Inside a welded steel control cabinet, a plate full of servo drives and switchgear stands upright near the rear wall, and two of these uprights, 540 mm apart, carry it. Each stands on the floor sheet and ends under the frame's upper rear rail, whose underside is 660 mm above that sheet; the plate is 4 mm thick and takes M6 screws at 202 and 622 mm above the sheet. Plate and units weigh about 26 kg with their centre 50 mm in front, the closed rear wall is 54 mm behind the uprights so no hand gets there, and 240 are needed a year.

The plate must be screwed on from the front alone, so the upright itself has to hold the thread. I use 40 x 6 mm flat bar in mild steel S235, sawn to 660 mm so that it fits between floor and rail and is welded to both. Two M6 holes are tapped right through at 202 and 622 mm. The 6 mm thickness gives them one diameter of thread, which a folded sheet would not.

The load is small. Half the plate's tilting moment is 26 x 9.81 x 0.05 / 2 = 6.4 N m, which the two screws pass on as a pair of 15 N forces. The bar then bends with about 2 N m, or 10 MPa at the lower hole. The holes are tapped in a jig before welding, because their pitch has to match the plate. That fixes only the 420 mm along each bar: the 540 mm between the bars comes from the welding, and the plate's 6.6 mm holes leave the M6 screws just 0.3 mm each way. So both bars are welded in while they are screwed to a jig plate with the same four holes. The bar is powder coated with the frame, with silicone plugs in the threads, as a coated M6 thread would not take its screw.

The model, in CadQuery:

```python
"""Strap."""

import cadquery as cq


def corners(w, h, x=0, y=0):
    return tuple((x + i * w / 2, y + j * h / 2) for i, j in ((-1, -1), (1, -1), (1, 1), (-1, 1)))


DECK = 885  # the cabinet's top, above the ground
CAB_LOW = 90
TOP_T = 12
FLOOR_T = 3
TUBE = 60
FRAME_TOP = DECK - TOP_T
FLOOR_Z = CAB_LOW + TUBE
STRAP = (40, 6)
RACK_Z = 565
RACK_HOLES = corners(540, 420)

STRAP_LOW = FLOOR_Z + FLOOR_T
STRAP_LENGTH = FRAME_TOP - TUBE - STRAP_LOW

result = (
    cq.Workplane("XY")
    .box(*STRAP, STRAP_LENGTH, centered=(True, True, False))
    .faces("<Y")
    .workplane(origin=(0, 0, RACK_Z - STRAP_LOW))
    .pushPoints([(0, v) for u, v in RACK_HOLES if u > 0])
    .hole(6)
)
```
